- Job: one side of a low floor frame that keeps a rear-heavy blast cabinet from tipping backwards.
- Datum: the flat rear face of the cabinet's leg, at floor level.
- Front end: welded square against that leg face.
- Rear end: meets a cross rail, 20 x 20, at a right-angled corner. The corner's outer edge is 320 behind the datum.
- Top: a strut 20 wide lands between 287 and 315 behind the datum and rises forward at 45° to the leg.
- Load: if the cabinet is about to tip, 1200 N upward from the floor at the rear corner.
- Lies on a workshop floor, in grit and damp.
- The same piece should serve left and right.
- 300 a year.

The strut turns the upward load into a straight pull. At 45°, 1200 N at the corner puts 1200 N of tension into this piece and 1700 N of compression into the strut. A square tube 20 x 20 x 2 with rounded corners has 134 mm² of section, so the pull makes about 9 MPa. It also matches the faces of rail and strut, which keeps the welds flush.

S235 tube is sawn to 320 on its long side. The front end is square for the leg. The rear end is mitred at 45°, so that it and the rail close each other's open ends and leave no pocket for grit. The short side is then 300.

The section is symmetrical, so turning the tube over gives the other hand. One saw setting makes both.

CAD program (build123d, mm):

```python
"""Tail side. x runs back from the leg's face, y inward from the long side; z = 0 is the tube's mid-height, 10 above the floor."""

from math import radians, sin, tan
from build123d import *

D = 760
T = 2
TAIL_Y = 1080
TAIL = 20


def outline(corners):
    """A face through corners (u, v), or (u, v, radius) where one is rounded."""
    if sum(a[0] * b[1] - b[0] * a[1] for a, b in zip(corners, corners[1:] + corners[:1])) < 0:
        corners = corners[::-1]
    points, turns, edges = [Vector(c[:2]) for c in corners], [], []
    for k, (p, corner) in enumerate(zip(points, corners)):
        a, b = ((q - p).normalized() for q in (points[k - 1], points[(k + 1) % len(points)]))
        r, half = corner[2] if len(corner) > 2 else 0, radians(a.get_angle(b)) / 2
        turns.append([p + a * (r / tan(half)), p + (a + b).normalized() * (r / sin(half) - r), p + b * (r / tan(half))] if r else [p])
    for turn, following in zip(turns, turns[1:] + turns[:1]):
        if len(turn) == 3:
            edges.append(Edge.make_three_point_arc(*turn))
        if (following[0] - turn[-1]).length > 1e-6:
            edges.append(Edge.make_line(turn[-1], following[0]))
    return Face(Wire(edges))


def span(u0, v0, u1, v1, r=0):
    return [(u0, v0, r), (u1, v0, r), (u1, v1, r), (u0, v1, r)]


def oblong(w, h, r=0, grow=0):
    return outline(span(-w / 2 - grow, -h / 2 - grow, w / 2 + grow, h / 2 + grow, r + grow if r else 0))


def pad(face, height, plane=Plane.XY, spots=((0, 0),), mode=Mode.ADD, both=False):
    """Extrudes a sketch from a plane, once at each spot."""
    extrude([face.moved(plane.location * Pos(*spot)) for spot in spots], amount=height, both=both, mode=mode)


def box_section(w, h=None, wall=T):
    return oblong(w, h or w, 2 * wall) - oblong(w, h or w, 2 * wall, -wall)


length = TAIL_Y - D
start = False
end = True

with BuildPart() as p:
    pad(box_section(TAIL), length, Plane.YZ, [(TAIL / 2, 0)])
    pad(outline([(0, 0), (length, 0), (length - TAIL * end, TAIL), (TAIL * start, TAIL)]), TAIL, both=True, mode=Mode.INTERSECT)

result = p.part
```
